This piece holds the burning charcoal in a tabletop grill: at least 1 litre of it, up to 5 N. Air comes up from below through the coals, and ash has to fall out the same way. The air inlet has 5,500 mm2, so don't choke it.

The datum is the flat seat on which it hangs, round a 196 mm opening. The seat is flat out to radius 101 mm; beyond that its edge bends down into a fat trough, with the wall at radius 104 to 105 mm over the first 5 mm. Fat drips from radius 116.5 mm outward and must miss your part.

The cooking plate's underside is 16 mm above the datum at the centre and 6 mm at radius 109 mm. A water dish has its rim 55 mm below the datum; leave about 10 mm there for air.

It runs near 600 C, and is lifted out cold for emptying. Plan for 30,000 units a year.

At 600 C the material must resist scaling. Stainless 430 does so up to about 815 C and costs less than a nickel grade. The pot is a single drawing in 0.76 mm sheet, with its floor pierced as the grate, so there is no loose grate to make or lose.

The wall tapers from radius 94.5 mm at the top to 86 mm at the floor, 45 mm below. That gives 1.15 l, lets the pot drop easily into the opening, and leaves 10 mm of air above the water dish.

The floor has 151 holes of 7 mm at 11.5 mm pitch, 5,800 mm2 in all, a little more than the inlet. The webs are 4.5 mm wide. The holes stay within radius 78 mm, clear of the 6 mm corner radius.

A flange rests on the seat and reaches over its edge to radius 109.3 mm, 7 mm short of the fat drips. Its rim is rolled under, which stiffens it and leaves no sharp edge.

The model, in FreeCAD:

```python
"""Charcoal pot. Z = 0 is the top face of its flange; the seat it hangs on is one sheet thickness lower, at z = -POT_T."""

import FreeCAD as App
import Part
from FreeCAD import Vector
from math import atan2, cos, hypot, radians, sin, sqrt

CURL_R, CURL_ANGLE = 1.5, 160  # the rim of the pot is rolled under
POT_T, POT_DEEP = 0.76, 45
POT = [(0, -POT_DEEP, 0), (86, -POT_DEEP, 6), (94.5, 0, 3.5), (109, 0, 2.4), (109.3, -2.3, 0)]
GRATE_R, GRATE_HOLE, GRATE_PITCH = 74, 7, 11.5


def normal(heading):
    """The unit vector to the left of a heading."""
    return Vector(-sin(heading), 0, cos(heading))


def curled(corners):
    """The bends of the top face, from the axis to the rim, with its rim rolled under.

    Each is a centre, a radius (negative where the line turns up) and the headings before and after.
    """
    points = [Vector(x, 0, z) for x, z, _ in corners]
    headings = [atan2(b.z - a.z, b.x - a.x) for a, b in zip(points, points[1:])]
    bends = []
    for point, corner, h0, h1 in zip(points[1:], corners[1:], headings, headings[1:]):
        radius = corner[2] if h1 < h0 else -corner[2]
        n0, n1 = normal(h0), normal(h1)
        centre = point - (n0 + n1) * (radius / (1 + n0.dot(n1)))
        bends.append((centre, radius, h0, h1))
    rim = headings[-1]
    bends.append((points[-1] - normal(rim) * CURL_R, CURL_R, rim, rim - radians(CURL_ANGLE)))
    return bends


def arcs(bends, depth):
    """Start, middle and end of each bend, at a depth under the top face."""
    return [
        [centre + normal(h) * (radius - depth) for h in (h0, (h0 + h1) / 2, h1)]
        for centre, radius, h0, h1 in bends
    ]


def drawn(corners, thickness):
    """A round shell of sheet that lies under the line through those corners."""
    bends = curled(corners)
    x, z, _ = corners[0]
    first, last = Vector(x, 0, z), Vector(x, 0, z - thickness)
    top = arcs(bends, 0)
    under = [arc[::-1] for arc in reversed(arcs(bends, thickness))]
    section = []
    point = first
    for start, middle, end in top + under:
        section += [Part.LineSegment(point, start), Part.Arc(start, middle, end)]
        point = end
    section += [Part.LineSegment(point, last), Part.LineSegment(last, first)]
    face = Part.Face(Part.Wire([curve.toShape() for curve in section]))
    return face.revolve(Vector(0, 0, 0), Vector(0, 0, 1), 360)


def honeycomb(pitch, radius):
    """Points on a hexagonal grid within a circle, in columns from front to back."""
    n = int(2 * radius / pitch)
    grid = [(i * pitch * sqrt(3) / 2, (j + i / 2) * pitch) for i in range(-n, n + 1) for j in range(-n, n + 1)]
    return [p for p in grid if hypot(*p) <= radius]


holes = [
    Part.makeCylinder(GRATE_HOLE / 2, POT_T + 2, Vector(x, y, -POT_DEEP - POT_T - 1))
    for x, y in honeycomb(GRATE_PITCH, GRATE_R)
]
pot = drawn(POT, POT_T).cut(holes)

result = pot
Part.show(result)
```
